Behind a robot's acrylic face, two round screens and their controller have to be held as one unit that can be tested before it goes in. Measure from the point midway between the eyes. The screens are 132 mm across and 8.7 mm thick with the cover glass, which stands 0.7 mm deep in a 122 mm hole in the face; they are centred 78 mm to each side. Each has three M3 threads on a 55 mm radius, at 0 and ±60 degrees from the outward direction, and a lead block of 8 x 16 mm that stands out of its back, 20 mm outward of its centre. The face offers four M4 bosses, 8 mm high, at ±165 and ±52 mm. A camera with a nut 30 mm across comes through the face 59 mm below the datum. The controller, 76 x 100 mm, has two M4 threads 48 mm apart. Screens and controller together weigh under 0.5 kg. 100 a year, indoors.

Screens and bosses both end 8 mm behind the face, so a flat plate meets them all and needs no bend. It is laser cut from 2 mm aluminium, 356 x 130 mm, which reaches the bosses with 13 mm to spare at each side. For half a kilogram on four screws that is stiff enough.

The screens fasten to its front with six M3 screws, and the controller hangs on its back between them, so the leads stay short. Two windows of 16 x 24 mm let the screens' lead blocks through.

The camera is fitted to the face first. A round-ended notch 42 mm wide in the lower edge clears its nut, so the bracket can go on and come off with the camera in place. The boss holes are 4.5 mm for M4, which takes up errors of only 0.25 mm in where the bosses are bonded. Placed by hand they can stray further, so they are bonded while screwed to a bracket whose screens stand centred in the face's holes.

The part in CadQuery (millimetres):

```python
"""Eye bracket. The point midway between the eyes is at x = 0, y = 84; the back lies on z = 0, and the screens go on the +z side."""

import math
import cadquery as cq

CLEAR = {3: 3.4, 4: 4.5, 5: 5.5, 6: 6.6, 8: 9, 10: 11, 12: 13.5}
THIN = 2
EYE_X = 78
EYE_Y = 84
LENS_Y = 25
SCREEN_SCREWS = 55
BRACKET = (356, 130)
BRACKET_BOSSES = (330, 104)
EYE_UNIT_Y = 92
SIDES = (1, -1)  # left, right


def sin(a):
    return math.sin(math.radians(a))


def cos(a):
    return math.cos(math.radians(a))


def grid(dx, dy, x=0, y=0):
    return [(x + i * dx / 2, y + j * dy / 2) for i in SIDES for j in SIDES]


def ring(across, angles):
    return [(across / 2 * cos(a), across / 2 * sin(a)) for a in angles]


def on_screens(places):
    return [(s * (EYE_X + x), EYE_Y + s * y) for s in SIDES for x, y in places]


SCREEN_HOLES = ring(2 * SCREEN_SCREWS, (-60, 0, 60))
SCREEN_LEAD = (20, 0)
BOSSES = grid(*BRACKET_BOSSES, 0, EYE_Y)
EYE_UNIT_FEET = ((0, -24), (0, 24))

lead_slots = (
    cq.Workplane("XY")
    .pushPoints(on_screens([SCREEN_LEAD]))
    .rect(16, 24)
    .extrude(THIN)
    .edges("|Z")
    .fillet(3)
)
lens_slot = cq.Workplane("XY").center(0, LENS_Y - 20).slot2D(80, 42, 90).extrude(THIN)

bracket = (
    cq.Workplane("XY")
    .center(0, EYE_Y)
    .rect(*BRACKET)
    .extrude(THIN)
    .edges("|Z")
    .fillet(10)
    .cut(lens_slot)
    .cut(lead_slots)
    .faces(">Z")
    .workplane(origin=(0, 0, THIN))
    .pushPoints(BOSSES + [(x, y + EYE_UNIT_Y) for x, y in EYE_UNIT_FEET])
    .hole(CLEAR[4])
    .pushPoints(on_screens(SCREEN_HOLES))
    .hole(CLEAR[3])
)

result = bracket
```
